The owner of a robotic mower changes its battery from below, through an opening that this piece closes. Measure x from the centre plane, y from the nose and z up from the piece's outer face.

It lies in a recess 5 mm deep, from y 359.6 to 477.4. The recess is about 99 mm wide at its ends and 120.8 between y 372 and 463. Four stops in it, at x ±54, y 378 and 457, meet the piece at z 3 and take 3.5 mm screws. The battery's opening runs over x ±39.5, y 379.5 to 454.5. A foam frame 3 mm thick, 1.1 mm smaller than that opening all round inside and 4.5 mm larger outside, seals against the recess floor at z 5.

The battery, 76 x 72 mm and 400 g, stands at z 11; jolts of 5 g make that 20 N. A foam pad on top of it, 70 x 36 x 5 mm, is squeezed to 3.5 mm under the roof of the battery's box and always presses it down: at about 0.04 N/mm² for soft closed-cell foam, 100 N more. Wet grass and hose jets reach the outside. Yearly need: 30,000.

The piece is a 3 mm plate with ribs, moulded in glass-filled PP so that it stays flat between only four screws. Landing on the stops, it leaves 2 mm for the 3 mm foam, a squeeze of one third.

A rib frame 2.4 mm thick rises to z 11, 0.6 mm inside the battery's opening. It does three jobs: it leads the hatch into the opening, carries the battery's front and rear edges, and holds the foam, which is stretched over it by 0.5 mm a side. The plate's edge, with less than 0.4 mm to the recess, then centres the hatch. Three cross ribs share the 120 N of battery and pad and stiffen the plate. The squeezed seal, 1,800 mm², adds some 80 N, so each screw holds 50 N, 15 mm out from the frame. Over 30 mm of bare plate that makes 750 / 45 = 17 MPa, about a quarter of the strength of glass-filled PP, and the push eases as the foam settles.

The screws stand in a broad ear on each side, outside the foam, so their holes need no seal. A scallop 1 mm deep sinks each head a little. Foam can stick after a season, so a slot through one ear, also outside the seal, takes a screwdriver to pry the hatch out.

The part in build123d (millimetres):

```python
"""Hatch. The battery's hatch: a plate with a broad ear on each side, a scallop at each screw, a notch to pry it by, and ribs that carry the battery."""

import math
from build123d import *

BAY_FLOOR = 50
HATCH_PLAN = [(49, 360, 10), (51, 372, 3.5), (60, 372, 5.5), (60, 463, 5.5), (51, 463, 3.5), (49, 477, 10)]
HATCH_T, HATCH_SCREWS, HATCH_NOTCH = 3, [(54, 378), (54, 457)], (-55, 397)
BOX_PLAN = [(39.5, 379.5, 2), (39.5, 454.5, 2)]
BATTERY_Z = 61
LARGE = (2.7, 3.9, 8)


def slope(angle):
    return math.tan(math.radians(angle))


def paired(points):
    """Each point and its mirror image on the other side."""
    return [(side * p[0], *p[1:]) for p in points for side in ((-1, 1) if p[0] else (1,))]


def whole(half):
    """A symmetric outline from its left half."""
    return [*half, *((-p[0], *p[1:]) for p in half[::-1] if p[0])]


def oblong(w, h, r=0, x=0, y=0):
    return [(x + i * w / 2, y + j * h / 2, r) for i, j in ((1, -1), (1, 1), (-1, 1), (-1, -1))]


def corner(points, k):
    """The directions into and out of a corner, the angle between them, and the way outward."""
    before, at, after = (Vector(*points[i % len(points)][:2]) for i in (k - 1, k, k + 1))
    a, b = (at - before).normalized(), (after - at).normalized()
    return a, b, math.atan2(a.cross(b).Z, a.dot(b)), Vector(a.Y + b.Y, -a.X - b.X).normalized()


def grown(points, grow):
    """Corners (x, y, radius), anticlockwise, moved outward by grow."""
    moved = []
    for k, (x, y, *r) in enumerate(points):
        _, _, turn, out = corner(points, k)
        reach = grow / math.cos(turn / 2)
        moved.append((x + out.X * reach, y + out.Y * reach, max(r[0] + math.copysign(1, turn) * grow, 0.3) if any(r) else 0))
    return moved


def outline(points, z=0, grow=0):
    """A closed wire through such corners."""
    bends, edges = [], []
    for k, (x, y, r) in enumerate(grown(points, grow)):
        a, b, turn, out = corner(points, k)
        tip, run = Vector(x, y, z), r * abs(math.tan(turn / 2))
        bends.append((tip - a * run, tip - out * math.copysign(r / math.cos(turn / 2) - r, turn), tip + b * run, r))
    for k, (start, middle, end, r) in enumerate(bends):
        edges += [Edge.make_three_point_arc(start, middle, end)] if r else []
        edges.append(Edge.make_line(end, bends[(k + 1) % len(bends)][0]))
    return Wire(edges)


def eased(solid, z, r):
    """Rounds the edges that lie at height z."""
    return solid.fillet(r, solid.edges().filter_by_position(Axis.Z, z - 0.01, z + 0.01)) if r else solid


def prism(points, z0, z1, draft=1, grow=0, edge=0):
    """An outline drawn from its root at z0 to z1; it narrows by the draft, and its far edge may be rounded."""
    if not draft:
        return eased(Solid.extrude(Face(outline(points, z0, grow)), (0, 0, z1 - z0)), z1, edge)
    return eased(Solid.make_loft([outline(points, z0, grow), outline(points, z1, grow - abs(z1 - z0) * slope(draft))], True), z1, edge)


def post(d, z0, z1, at=(0, 0), draft=0.6):
    """A boss or core pin of diameter d at its root z0."""
    base = Plane((at[0], at[1], z0), x_dir=(1, 0, 0), z_dir=(0, 0, z1 - z0))
    return Solid.make_cone(d / 2, d / 2 - abs(z1 - z0) * slope(draft), abs(z1 - z0), base) if draft else Solid.make_cylinder(d / 2, abs(z1 - z0), base)


def pin(d, z0, z1, at=(0, 0)):
    return post(d, z0, z1, at, 0)


def rib(a, b, z0, z1, t=2, draft=0.6):
    """A rib from a to b, t thick at its root z0."""
    way = Vector(b[0] - a[0], b[1] - a[1])
    return Location((a[0], a[1], 0), math.degrees(math.atan2(way.Y, way.X))) * prism(oblong(way.length, t, 0, way.length / 2), z0, z1, draft)


def ring(points, inner, outer, z0, z1, draft=1):
    """A wall along an outline, between two distances from it."""
    return prism(points, z0, z1, draft, outer) - prism(points, z0, z1, -draft, inner)


plan, screws, middle = whole(HATCH_PLAN), paired(HATCH_SCREWS), (BOX_PLAN[0][1] + BOX_PLAN[1][1]) / 2
with BuildPart() as hatch:
    add(prism(plan, HATCH_T, 0, 2, 0, 0.6))
    add([ring(whole(BOX_PLAN), -3, -0.6, HATCH_T, BATTERY_Z - BAY_FLOOR), *(rib((-37.6, middle + y), (37.6, middle + y), HATCH_T, BATTERY_Z - BAY_FLOOR, 1.8) for y in (-18, 0, 18))])
    add([*(pin(LARGE[1], 0, HATCH_T, at) for at in screws), *(prism(oblong(16, 10, 4.9, x + math.copysign(3, x), y), 0, 1, 5) for x, y in screws), prism(oblong(3, 6.5, 1.2, *HATCH_NOTCH), 0, HATCH_T, 2)], mode=Mode.SUBTRACT)

result = hatch.part
```
